- Carries a servo motor's rotor and gives out its torque: 90 Nm peak, 3000 rpm, with 1.5 kN radially at z = -29.
- z = 0 at the drive end's shoulder, rearward positive.
- Customer's hub: 32 k6, 58 long, no key, M12 centre thread.
- Seal sleeve: bore 34.98, z = 3.5 to 14.5.
- Front bearing: 35 bore, z = 20 to 37, held in front by a 1.5 mm circlip.
- Rotor, all fitted from the rear: a 46 mm ring from z = 55 to 60; a sheet pack with a 44 mm bore from 60 to 235, with a 6 mm wide tab reaching in to 19.8 from the axis; a 44 mm ring to 240. All three are pressed on: the rings' bores are 0.08 under these sizes, the pack's 0.04.
- Rear bearing: 30 bore, z = 266 to 282.
- Encoder: 1:10 taper of 9.25 mm at the rear end, z = 288, drawn in by an M5 x 50 screw whose head seats at z = 311.
- Make 3,000 a year.

I turn the shaft from C45 bar and grind its seats in one holding, so that bearings and shaft end run true.

The diameters fall from a 49.5 mm collar toward both ends. From the rear, the 46 mm ring, the 44 mm pack and the 30 mm bearing each pass over smaller steps, and the collar stops the first ring. A 42 mm shoulder backs the front bearing, and a 37 mm one the rear.

The weakest place is the 33 mm circlip groove. Bending is 1500 x 49 = 73.5 Nm, or 21 MPa, and 90 Nm of torque adds 13 in shear. Together that's about 30 MPa, and C45 yields near 300. But the bending reverses at every turn, so fatigue decides: the groove's sharp corners raise the stress about threefold, to some 90 MPa, and C45 bears roughly 200 without end. The groove holds about twice over.

A slot 6 wide and 2.5 deep takes the pack's tab. It runs out at the rear so that the pack slides on. An undercut 0.3 deep at the drive shoulder lets a hub seat squarely. The encoder's taper is bored into the tail, with the M5 thread behind it.

The model, in CadQuery:

```python
"""Shaft."""

import math
import cadquery as cq

SHEET = 0.35
SHEETS = 500
STACK_Z = 60
STACK = round(SHEET * SHEETS)
CORE_BORE = 44
KEY_W, KEY_DEPTH = 6, 2.5
RING_T = 5
RING_SEAT = 46
COLLAR_D = 49.5
END_D, END_L, SHOULDER_Z = 32, 58, 0  # cylindrical shaft end 32 k6 x 58 to DIN 748-3, its shoulder level with the flange face
UNDERCUT_W, UNDERCUT_DEPTH = 2.5, 0.3  # DIN 509 E
TIP_Z = SHOULDER_Z - END_L
CENTRE_THREAD, CENTRE_DEPTH, CENTRE_D, CENTRE_RELIEF, CENTRE_CONE = 28, 37, 13, 6, 2  # centre hole DIN 332 DS M12
K5 = 0.01  # oversize of the ground seats
FRONT_BEARING, FRONT_BEARING_Z = (35, 72, 17), 20  # 6207
REAR_BEARING, REAR_BEARING_Z = (30, 62, 16), 266  # 6206
FRONT_ABUTMENT, REAR_ABUTMENT, TAIL_D, TAIL_Z = 42, 37, 26, 288
CLIP_GROOVE = 33
CLIP_SLOT = 1.6
TAPER_D = 9.25
TAPER_DEPTH = 14
DRAW_THREAD, DRAW_DEPTH = 29, 32  # M5 behind the taper
SPRING_Z = REAR_BEARING_Z + REAR_BEARING[2]


def turned(*points):
    """Solid of the (r, z) points revolved about Z."""
    return cq.Workplane("XZ").polyline(points).close().revolve(360, (0, 0, 0), (0, 1, 0))


def drilled(d, depth, core=None, core_depth=0.0):
    """A hole down from z = 0: a thread or plain bore d, and the tap drill with its point below it."""
    core, core_depth = core or d, core_depth or depth
    point = core / 2 / math.tan(math.radians(70))
    step = [(d / 2, -depth), (core / 2, -depth)] if core < d else []
    return turned((0, 0), (d / 2, 0), *step, (core / 2, -core_depth), (0, -core_depth - point))


def flip(hole):
    """Turns a hole to face the shaft end."""
    return hole.rotate((0, 0, 0), (1, 0, 0), 180)


def shaft_steps():
    """The shaft's diameters from the drive end on, as (d, from z, to z)."""
    front_stop, ring, core_end = FRONT_BEARING_Z + FRONT_BEARING[2], STACK_Z - RING_T, STACK_Z + STACK + RING_T + 2
    return [(END_D + K5, TIP_Z, SHOULDER_Z), (FRONT_BEARING[0] + K5, SHOULDER_Z, front_stop), (FRONT_ABUTMENT, front_stop, ring - 5), (COLLAR_D, ring - 5, ring),
            (RING_SEAT, ring, STACK_Z - 0.5), (CORE_BORE, STACK_Z - 0.5, core_end), (REAR_ABUTMENT, core_end, REAR_BEARING_Z),
            (REAR_BEARING[0] + K5, REAR_BEARING_Z, SPRING_Z + 0.5), (TAIL_D, SPRING_Z + 0.5, TAIL_Z)]


def shaft_outline():
    """(r, z) points along the shaft, with a lead-in where each diameter begins."""
    points = []
    for d, start, end in shaft_steps():
        lead = 1 if start == TIP_Z else 0.4
        points += [(d / 2 - lead, start), (d / 2, start + lead)] if end <= STACK_Z - RING_T else [(d / 2, start)]
        points += [(d / 2, end - lead), (d / 2 - lead, end)] if end >= STACK_Z - RING_T else [(d / 2, end)]
    return points


def undercut():
    """(r, z) points of the relief at the shaft end's shoulder."""
    r = (END_D + K5) / 2
    return [(r, SHOULDER_Z - UNDERCUT_W), (r - UNDERCUT_DEPTH, SHOULDER_Z - UNDERCUT_W + UNDERCUT_DEPTH / math.tan(math.radians(15))), (r - UNDERCUT_DEPTH, SHOULDER_Z)]


KEYWAY = (STACK_Z - 0.5, STACK_Z + STACK + RING_T + 4)

shaft = turned((0, TIP_Z), *shaft_outline(), (0, TAIL_Z))
shaft = shaft.cut(turned(*undercut(), (END_D / 2 + 1, SHOULDER_Z), (END_D / 2 + 1, SHOULDER_Z - UNDERCUT_W)))

clip_groove = (
    cq.Workplane("XY", origin=(0, 0, FRONT_BEARING_Z - CLIP_SLOT))
    .circle(COLLAR_D / 2)
    .circle(CLIP_GROOVE / 2)
    .extrude(CLIP_SLOT)
)
shaft = shaft.cut(clip_groove)

centre_mouth = CENTRE_D / 2 + CENTRE_CONE * math.tan(math.pi / 6)
shaft = (
    shaft
    .cut(flip(drilled(12, CENTRE_THREAD, 10.2, CENTRE_DEPTH)).translate((0, 0, TIP_Z)))
    .cut(flip(drilled(CENTRE_D, CENTRE_RELIEF)).translate((0, 0, TIP_Z)))
    .cut(turned((0, TIP_Z), (centre_mouth, TIP_Z), (CENTRE_D / 2, TIP_Z + CENTRE_CONE), (0, TIP_Z + CENTRE_CONE)))
)

shaft = (
    shaft
    .cut(drilled(5, DRAW_THREAD, 4.2, DRAW_DEPTH).translate((0, 0, TAIL_Z)))
    .cut(turned((0, TAIL_Z), (TAPER_D / 2, TAIL_Z), (TAPER_D / 2 - TAPER_DEPTH / 20, TAIL_Z - TAPER_DEPTH), (0, TAIL_Z - TAPER_DEPTH)))
)

# takes the tabs of the rotor laminations
keyway = (
    cq.Workplane("ZX", origin=(0, CORE_BORE / 2 - KEY_DEPTH, sum(KEYWAY) / 2))
    .slot2D(KEYWAY[1] - KEYWAY[0] + KEY_W, KEY_W)
    .extrude(5)
)
shaft = shaft.cut(keyway)

result = shaft
```
